- Upper half of a rover's camera mast. It bolts to a fixed post and holds a hand-tilted camera.
- Datum: the post's front face and centreline; heights above the floor, in mm.
- Post: 35 wide, top at 340. M3 holes in two columns 25 apart, seven rows at 12.7 pitch from 250.5. Nuts sit behind the rows at 288.6 and 326.7.
- A sensor bracket fills the post's face up to 244.
- The camera must also be settable up to 38 higher, in steps.
- Camera pivot: 22 ahead of the face, at 380. Its tongue is 8 wide, beside a rubber washer squeezed to 1.6. An M3 x 30 cap screw and lock nut draw them together.
- Tilt: level to 80 degrees down; there the tongue's heel meets a flat 5 behind the pivot.
- Load: a 12 g head, and knocks. One made.

The slider is a strip 35 wide, 8 thick and 152 tall, starting 1 mm above the sensor bracket. It has ten rows of holes at the post's 12.7 mm pitch. It can therefore go up three steps, 38 mm, and still be bolted at both nut rows.

At the top a wedge runs forward to a rounded nose of 5 mm radius around the pivot. A slot 9.6 mm wide takes tongue and squeezed washer, and its back is the flat that stops the tilt. The screw's head is sunk 4.5 mm and the lock nut sits in a hexagon 5.5 mm deep. The nut can't turn, so one key tightens the screw. That trims the friction only a little: the cheeks beside the slot are 11.9 and 13.5 mm thick and only 10 mm long, and hardly bend. The slot's width sets the washer's squeeze, so measure it after printing: at 10 mm the 2 mm washer would sit slack. A three-sided window passes through the wedge.

It is printed in PETG on its back. That gives a flat sliding face, and the wedge narrows as it rises, so its outside needs no support.

The part in build123d (millimetres):

```python
"""Mast slider. The origin is at the foot of its back, which lies on the post."""

from build123d import *

UP = (Align.CENTER, Align.CENTER, Align.MIN)
CLEAR = {2: 2.4, 3: 3.4, 4: 4.5, 5: 5.5}  # clearance holes, ISO 273 medium
MAST_Y = -64  # the post's front face, measured like HEAD_Y from the rover's centre; forward is -Y
MAST_W = 35
SLIDER_T, SLIDER_FOOT, SLIDER_TOP = 8, 245, 397
HOLE_SPAN = 25
HOLE_FIRST = 250.5
HOLE_PITCH = 12.7
SLIDER_ROWS = 10
HEAD_Y = -86
HEAD_Z = 380
KNUCKLE_R = 5
WINDOW_H, WINDOW_DEEP = 18, 8
TONGUE_W = 8
WASHER_GAP, PIVOT_HOLE, PIVOT_SINK, PIVOT_WELL, LOCK_NUT_WELL = 1.6, 3.2, 4.5, 6, 5.5


def hole_row(k):
    return HOLE_FIRST + k * HOLE_PITCH


NUTS = {2: (4, 1.6), 3: (5.5, 2.4), 4: (7, 3.2), 5: (8, 4.7)}  # ISO 4032: across flats, height

height, y, z = SLIDER_TOP - SLIDER_FOOT, HEAD_Y - MAST_Y, HEAD_Z - SLIDER_FOOT
with BuildPart() as slider:
    with BuildSketch(Plane.YZ):
        with Locations((y, z)):
            Circle(KNUCKLE_R)
        with Locations((-SLIDER_T / 2, z)):
            Rectangle(SLIDER_T, 2 * (height - z))
        make_hull()
    extrude(amount=MAST_W / 2, both=True)
    with Locations((0, -SLIDER_T / 2)):
        Box(MAST_W, SLIDER_T, height, align=UP)
    with BuildSketch(Plane.YZ):
        Polygon((1 - SLIDER_T, z + WINDOW_H / 2), (1 - SLIDER_T - WINDOW_DEEP, z), (1 - SLIDER_T, z - WINDOW_H / 2), align=None)
        with Locations((y, z)):
            Circle(PIVOT_HOLE / 2)
    extrude(amount=MAST_W / 2, both=True, mode=Mode.SUBTRACT)
    with Locations((WASHER_GAP / 2, y, z)):  # slot for the tongue and its friction washer
        Box(TONGUE_W + WASHER_GAP, 2 * KNUCKLE_R, 2 * (height - z), mode=Mode.SUBTRACT)
        with Locations((0, -KNUCKLE_R)):
            Box(TONGUE_W + WASHER_GAP, KNUCKLE_R, 2 * (height - z), mode=Mode.SUBTRACT)
    with BuildSketch(Plane.YZ.offset(MAST_W / 2)):
        with Locations((y, z)):
            Circle(PIVOT_WELL / 2)
    extrude(amount=-PIVOT_SINK, mode=Mode.SUBTRACT)
    with BuildSketch(Plane.YZ.offset(-MAST_W / 2)):
        with Locations((y, z)):
            RegularPolygon(NUTS[3][0] / 2 + 0.15, 6, major_radius=False)
    extrude(amount=LOCK_NUT_WELL, mode=Mode.SUBTRACT)
    with BuildSketch(Plane.XZ):
        with Locations(*[(0, hole_row(k) - SLIDER_FOOT) for k in range(SLIDER_ROWS)]):
            with GridLocations(HOLE_SPAN, 0, 2, 1):
                Circle(CLEAR[3] / 2)
    extrude(amount=2 * SLIDER_T, mode=Mode.SUBTRACT)

result = slider.part
```
